Two upright 16 mm rods, 44 mm apart, slide in ball bushes of 28 mm outside diameter, stacked in the bores of a guide block. At the top a plate holds the stacks; at the bottom, where the last bushes end flush with the block, something must keep them from dropping out. The block's underside measures 36 x 104 mm. From its centre, the rods lie at y = ±22 mm; two M4 threads, 9 mm deep, lie at x = ±10, y = 0; and four 11 mm counterbores for the block's own screws lie at x = ±10, y = ±44. A plate on the rods rises to 10 mm below the block. Should a bush seize on its rod, it is pulled down with 80 N. Dry cabinet, 60 a year.

One flat plate can close both bores, so the piece is cut by laser from 3 mm aluminium and needs no bend.

It measures 34 x 76 mm. Its ends reach 38 mm from the centre, 0.5 mm short of the counterbores, so the block's own screws stay free. The two rod holes are 16.8 mm wide. That leaves 0.4 mm all round the rod and still covers most of the bush's end.

Two M4 screws hold it, in the threads between the rods. Their heads are countersunk, 2.5 mm deep in the 3 mm plate, so nothing stands out toward the plate that rises below; 7 mm of air remain.

If one bush pulls with 80 N, 22 mm from the line of the screws, the moment is 1760 N mm. On that line the sunk heads leave about 16 mm of width, a section modulus of 16 x 3² / 6 = 24 mm³. The stress is 73 MPa, well below 6061-T6's yield of about 240 MPa.

The part in OpenSCAD (millimetres):

```openscad
// Bush keeper. Keeps the bushes in from below.
//
// Drawn upside down: z = 0 lies against the block's underside, and z points down, away from it.

$fn = 96;

CLEAR = [[3, 3.4], [4, 4.5], [5, 5.5], [6, 6.6], [8, 9]];
SUNK_HEAD = 2.24;  // ISO 10642, in diameters
ROD_D = 16;
ROD_SPAN = 44;
COLUMN_W = 78;
LIFT_GUIDE_T = 36;
KEEPER_T = 3;
KEEPER_SCREWS = [[-10, 0], [10, 0]];
eps = 0.01;

module bore(diameter, depth) {
    translate([0, 0, -depth - eps])
        cylinder(d = diameter, h = depth + 2 * eps);
}

module countersunk(size, depth) {
    sink = (SUNK_HEAD - 1) * size / 2;
    bore(lookup(size, CLEAR), depth);
    translate([0, 0, -sink])
        cylinder(r1 = size / 2, r2 = SUNK_HEAD * size / 2 + eps, h = sink + eps);
}

RODS = [[0, -ROD_SPAN / 2], [0, ROD_SPAN / 2]];

module keeper() {
    difference() {
        linear_extrude(KEEPER_T)
            difference() {
                offset(r = 3) offset(delta = -3)
                    square([LIFT_GUIDE_T - 2, COLUMN_W - 2], center = true);
                for (p = RODS)
                    translate(p) circle(ROD_D / 2 + 0.4);
            }
        for (p = KEEPER_SCREWS)
            translate([p.x, p.y, KEEPER_T]) countersunk(4, KEEPER_T);
    }
}

keeper();
```
